- Gives a cast-resin breaker housing its M8 threads, for the base plate, the truck frame and a bracing screw.
- Sits in the resin with its open face flush with the surface. Steel M8 screws enter 10.4 to 13.4 mm.
- Worst pull: 3.8 kN per screw, when the housing is proof-tested at 15 bar. It must neither pull out nor turn as the screw is tightened.
- The resin is injected hot, under pressure, and must not reach the thread.
- In places its axis is only 9.5 mm from the mouth of a bore beside it and 8.5 mm from the housing's outer side, and a gas-filled bore crosses 23.5 mm below its open face.
- 27,000 a year.

The resin has to hold this part against pull and twist, and must not fill it. At 27,000 a year I turn it from free-cutting brass bar, knurled and tapped in the same run.

The body is 12 mm in diameter, which leaves 3.5 mm of resin toward the bore beside it and 2.5 mm toward the housing's outer side. It is 21 mm long, which leaves 2.5 mm to the gas bore below. Near the closed end, a groove 3 mm wide and 10 mm in diameter fills with resin and locks the insert lengthwise, while a straight knurl stops it turning. A smooth body would have only the resin's grip on bare brass against the screw's torque, and so it would turn. The knurl has a pitch of 0.8 mm and is 0.3 mm deep, with its crests at 12 mm, and runs from the groove to 2 mm short of the open face. If all 25 Nm of a tightened class 8.8 screw came on it, the resin between its teeth would carry about 11 MPa in shear, which cast epoxy bears easily.

The thread is 15.5 mm deep, so the longest screw stops 2 mm short of its end. The drill's point leaves about 1.3 mm of solid brass, which keeps resin out. If the groove alone held the insert, the 42 mm² of brass inside it would carry 3.8 kN at 90 MPa.

CAD program (OpenSCAD, mm):

```openscad
// Insert M8, with its knurl.

$fn = 96;
eps = 0.01;

thread = 8;
core = 6.8;    // tap drill
d = 12;
length = 21;
depth = 15.5;  // tapped depth
knurl_pitch = 0.8;
knurl_depth = 0.3;
land = 2;      // left smooth under the open face

function core_depth(thread, depth) = depth + thread / 4 + 0.2;

// The room of a blind hole under z = 0, with the drill's point.
module drilled(d, depth) {
    rotate_extrude()
        polygon([[0, eps], [0, -depth - 0.3 * d], [d / 2, -depth], [d / 2, eps]]);
}

module tapped(thread, depth) {
    drilled(core, core_depth(thread, depth));
    translate([0, 0, -depth])
        cylinder(d = thread, h = depth + eps);
}

module insert_body() {
    rotate_extrude()
        polygon([
            [0, -length],
            [d / 2 - 1, -length],
            [d / 2, 1 - length],
            [d / 2, 2 - length],
            [d / 2 - 1, 2 - length],
            [d / 2 - 1, 5 - length],
            [d / 2, 5 - length],
            [d / 2, 0],
            [0, 0]
        ]);
}

// The valleys of the straight knurl, from the groove to the land.
module knurl() {
    teeth = round(PI * d / knurl_pitch);
    half = knurl_depth + eps;  // the valleys are cut at 90 degrees
    for (i = [0 : teeth - 1])
        rotate([0, 0, i * 360 / teeth])
            translate([0, 0, 5 - length - eps])
                linear_extrude(height = length - 5 - land + eps)
                    polygon([[d / 2 - knurl_depth, 0], [d / 2 + eps, -half], [d / 2 + eps, half]]);
}

difference() {
    insert_body();
    knurl();
    tapped(thread, depth);
}
```
